- Carries a thruster outside the knee of a diver's leg frame.
- Datum: the thruster's upright axis, 46 mm above the knee's axis.
- Thruster body: 56 mm across, plain from 22 mm below to 15.8 mm above the datum. It must lift off without taking the bracket from the leg.
- On the far side, a separate half clamp closes round the body. Its four M4 screws lie 35.5 mm to the front and rear, 8 mm above and below. It leaves a 1 mm gap, centred on the axis.
- Leg side: a flat pad 45 mm wide, 63 mm from the axis, ending 15 mm above the datum. Two M5 screws come through it from the leg, 15 mm to the front and rear, 2 mm above the datum, and reach 8 mm beyond it.
- Load: 65 N up along the thruster's axis.
- Sea water. 40 a year.

The piece spans 63 mm from the pad to the thruster's axis, and ends in half a clamp. I mill it from one block of 6061-T6: foot, stem and half ring share one outline, 30 mm high, so most of it is a single contour.

The height fits the plain length of the body and the top of the pad. The foot is 45 mm wide and 8 mm thick, which gives the M5 screws their full 8 mm of thread. Thrust tips the bracket by 65 x 63 = 4.1 N·m about the foot's top edge, 13 mm above the screws, so each screw pulls about 160 N.

The stem is 22 mm wide and passes between those screws. A 10 mm hole runs down through it; there 65 x 44 = 2.9 N·m gives under 2 MPa.

Webs at 45° back the half ring. Its ears are 7 mm thick and carry the four M4 threads, so the outer half comes off with the bracket still on the leg.

The part in FreeCAD (millimetres):

```python
"""Thruster bracket."""

import math
import FreeCAD as App
import Part
from FreeCAD import Vector

BAR_T = 6
SLEEVE_W = 45
KNEE_PAD = 61
THRUSTER_OUT = 66
BODY_D = 56
CLAMP_H, CLAMP_D, CLAMP_GAP, CLAMP_EAR_T, CLAMP_SPAN, CLAMP_R = 30, 66, 1, 7, 81, 5.5
CLAMP_HOLES = [(y, z) for y in (-35.5, 35.5) for z in (-8, 8)]
FOOT_T, STEM_W, STEM_HOLE_D, STEM_HOLE_X = 8, 22, 10, -44
MOUNT_M, MOUNT_Y, MOUNT_Z = 5, 15, 48
CLAMP_Z = KNEE_PAD - CLAMP_H / 2
FOOT_X = BAR_T / 2 - THRUSTER_OUT
X = Vector(1, 0, 0)
Z = Vector(0, 0, 1)


def rounded_corners(corners):
    """For each corner (u, v) or (u, v, radius) of a closed polygon: where its arc starts, its middle and its end."""
    points, arcs = [Vector(c[0], c[1], 0) for c in corners], []
    for k, (corner, p) in enumerate(zip(corners, points)):
        r = corner[2] if len(corner) > 2 else 0
        if not r:
            arcs.append((p, p, p))
            continue
        back, on = (points[k - 1] - p).normalize(), (points[(k + 1) % len(points)] - p).normalize()
        half = back.getAngle(on) / 2
        reach = r / math.tan(half)
        arcs.append((p + back * reach, p + (back + on).normalize() * (r / math.sin(half) - r), p + on * reach))
    return arcs


def outline(corners):
    """A face of straight sides with rounded corners."""
    arcs = rounded_corners(corners)
    edges = []
    for (start, middle, end), (following, _, _) in zip(arcs, arcs[1:] + arcs[:1]):
        if (end - start).Length > 1e-6:
            edges.append(Part.Arc(start, middle, end).toShape())
        if (following - end).Length > 1e-6:
            edges.append(Part.LineSegment(end, following).toShape())
    return Part.Face(Part.Wire(edges))


def hole(point, normal, d, depth):
    """A hole from a place on a face; it goes in against the face's normal."""
    return Part.makeCylinder(d / 2, depth, point, normal * -1)


def bracket_outline():
    ear, web = -CLAMP_GAP / 2 - CLAMP_EAR_T, CLAMP_D / 2 * math.sqrt(2)
    half = [(FOOT_X, SLEEVE_W / 2), (FOOT_X + FOOT_T, SLEEVE_W / 2), (FOOT_X + FOOT_T, STEM_W / 2, CLAMP_R), (STEM_W / 2 - web, STEM_W / 2, CLAMP_R),
            (-CLAMP_EAR_T * 2, web - CLAMP_EAR_T * 2), (ear, web - CLAMP_EAR_T * 2, CLAMP_R), (ear, CLAMP_SPAN / 2), (-CLAMP_GAP / 2, CLAMP_SPAN / 2)]
    return outline([(x, -y, *r) for x, y, *r in half] + half[::-1])


bracket = bracket_outline().translated(Vector(0, 0, -CLAMP_H / 2)).extrude(Vector(0, 0, CLAMP_H))
bracket = bracket.cut(Part.makeCylinder(BODY_D / 2, CLAMP_H, Vector(0, 0, -CLAMP_H / 2)))

holes = [hole(Vector(STEM_HOLE_X, 0, CLAMP_H / 2), Z, STEM_HOLE_D, CLAMP_H)]
holes += [hole(Vector(FOOT_X, y, MOUNT_Z - CLAMP_Z), X * -1, MOUNT_M, FOOT_T + CLAMP_R) for y in (-MOUNT_Y, MOUNT_Y)]
holes += [hole(Vector(-CLAMP_GAP / 2, y, z), X, 4, CLAMP_EAR_T + CLAMP_R) for y, z in CLAMP_HOLES]
bracket = bracket.cut(holes)

result = bracket
Part.show(result)
```
